- Job: keep the still half of a slip ring from turning, on a calibration table's motor station.
- Datum: the outer face of the station's end plate, on the shaft's axis.
- Slip ring stub: 36 mm across, its flat end 40 mm above the datum, with two M4 threads 11 mm each side of the axis.
- End plate: two M4 threads 93 mm from the axis, 12 mm each side of the centre line.
- Between them, parts out to 75 mm radius and up to 14 mm high turn with the shaft.
- A cover lies 54 mm above the plate.
- Load: up to 0.5 N m of brush drag, either way. The stub runs out by up to 0.1 mm in any direction, and this may put at most 30 N on the slip ring's small bearings.
- Dry, indoors. 60 a year.

The arm must be stiff against turning and soft against run-out, so it is a thin Z of sheet. A foot on the plate, an upright 80 mm from the axis and a strip back over the stub clear the turning parts by 5 mm at the side and 26 mm in height.

I use 1.21 mm stainless 304, 36 mm wide, laser cut and bent twice with a 1.5 mm inside radius. It needs no coating and springs back. The strip lies on the stub out to 18 mm from the axis, so 62 mm of it is free to bend. Along the axis, with its tip held square, it has at most 12EI/L³ = 12 × 193,000 × 5.3 / 62³ = 52 N/mm, so 0.1 mm costs the bearings at most 5.2 N. Run-out along the strip bends the 40 mm upright, and costs at most 12 × 193,000 × 5.3 / 40³ × 0.1 = 19 N. Sideways run-out only twists the upright. Drag pushes the upright along its 36 mm width, where it is stiff: 0.5 N m over 80 mm is 6 N.

Four 4.5 mm holes take M4 screws, and their play lets the arm settle without strain. With its screw heads the arm stands 45 mm high, under the cover.

CAD program (build123d, mm):

```python
"""Torque arm. A thin Z that holds the slip ring's stub against turning, and yields to its run-out."""

import math
from types import SimpleNamespace
from typing import NamedTuple
from build123d import *

PITCH = {3: 0.5, 4: 0.7, 5: 0.8, 6: 1, 8: 1.25, 10: 1.5, 12: 1.75, 16: 2, 20: 2.5}
TAP_DRILL = {3: 2.5, 4: 3.3, 5: 4.2, 6: 5, 8: 6.8, 10: 8.5, 12: 10.2, 16: 14, 20: 17.5}
CLEARANCE = {3: 3.4, 4: 4.5, 5: 5.5, 6: 6.6, 8: 9, 10: 11, 12: 13.5, 16: 17.5}
COUNTERBORE = {4: 8, 5: 10, 6: 11, 8: 15, 10: 18, 12: 20, 16: 28}
COUNTERSINK = 2.24  # times the thread, ISO 10642
DOWEL_GRIP = 0.02  # the hole that keeps an m6 dowel is reamed this much under
EDGE_BREAK = 0.4  # on cut edges that a hand meets
STUB_H = 40
STUB_SCREW_X = 11
TORQUE_ARM = SimpleNamespace(t=1.21, bend=1.5, width=36, web=80, foot=102, screw=(12, 93), tip=-10)
DOWN = (Align.CENTER, Align.CENTER, Align.MAX)


def outline(corners, inset=0, plane=Plane.XY):
    """A flat shape through anticlockwise corners (x, y, radius), drawn smaller all round by inset."""
    spots, rounds = [Vector(*c[:2]) for c in corners], []
    for k, spot in enumerate(spots):
        a, b = (spot - spots[k - 1]).normalized(), (spots[(k + 1) % len(spots)] - spot).normalized()
        inward = Vector(-a.Y - b.Y, a.X + b.X) / (1 + a.dot(b))
        radius = corners[k][2] if len(corners[k]) > 2 else 0
        rounds.append((spot + inward * inset, radius and max(radius - math.copysign(1, a.cross(b).Z) * inset, min(radius, 3))))
    with BuildSketch(plane) as shape:
        Polygon(*[spot for spot, _ in rounds], align=None)
        for spot, radius in rounds:
            if radius:
                fillet(shape.vertices().sort_by_distance(spot)[0], radius)
    return shape.sketch


class Holes(NamedTuple):
    """Like holes that enter a piece against one direction."""
    kind: str  # plain, flat, reamed, tight, tapped, counterbored or countersunk
    size: float
    depth: float
    out: tuple
    mouths: list
    sink: float = 0
    broken: bool = False  # the mouth's edge

    @property
    def across(self):
        return COUNTERBORE[self.size] if self.kind == "counterbored" else self.size

    def places(self, down=0):
        return [Plane(Vector(mouth) - Vector(self.out) * down, z_dir=self.out).location for mouth in self.mouths]


def at_z(z, points):
    return [(x, y, z) for x, y in points]


PZ = (0, 0, 1)


def drill(table):
    """Cuts a table of holes; threads are plain, over a tap drill three pitches deeper."""
    for h in table.values():
        steps = [(h.size - DOWEL_GRIP * (h.kind == "tight"), h.depth)]
        if h.kind == "tapped":
            steps.append((TAP_DRILL[h.size], h.depth + 3 * PITCH[h.size]))
        if h.kind == "counterbored":
            steps = [(CLEARANCE[h.size], h.depth), (COUNTERBORE[h.size], h.sink)]
        if h.kind == "countersunk":
            steps = [(CLEARANCE[h.size], h.depth)]
        with Locations(*h.places(-1)):
            for d, depth in steps:
                Cylinder(d / 2, depth + 1, align=DOWN, mode=Mode.SUBTRACT)
            if h.kind == "countersunk":
                r = COUNTERSINK * h.size / 2 + 1
                Cone(1, r, r - 1, align=DOWN, mode=Mode.SUBTRACT)
            if h.broken:
                Cone(h.across / 2, h.across / 2 + EDGE_BREAK + 1, EDGE_BREAK + 1, align=DOWN, mode=Mode.SUBTRACT)


ARM_SCREWS = [(side * TORQUE_ARM.screw[0], TORQUE_ARM.screw[1]) for side in (1, -1)]
STUB_SCREWS = [(side * STUB_SCREW_X, 0) for side in (1, -1)]

a = TORQUE_ARM
t, top = a.t, STUB_H + a.t
side = [(a.tip, STUB_H), (a.web, STUB_H, a.bend), (a.web, 0, a.bend + t), (a.foot, 0), (a.foot, t), (a.web + t, t, a.bend), (a.web + t, top, a.bend + t), (a.tip, top)]
with BuildPart() as arm:
    extrude(outline(side, 0, Plane.YZ), a.width / 2, both=True)
    drill({"foot": Holes("plain", CLEARANCE[4], t, PZ, at_z(t, ARM_SCREWS)), "stub": Holes("plain", CLEARANCE[4], t, PZ, at_z(top, STUB_SCREWS))})

result = arm.part
```
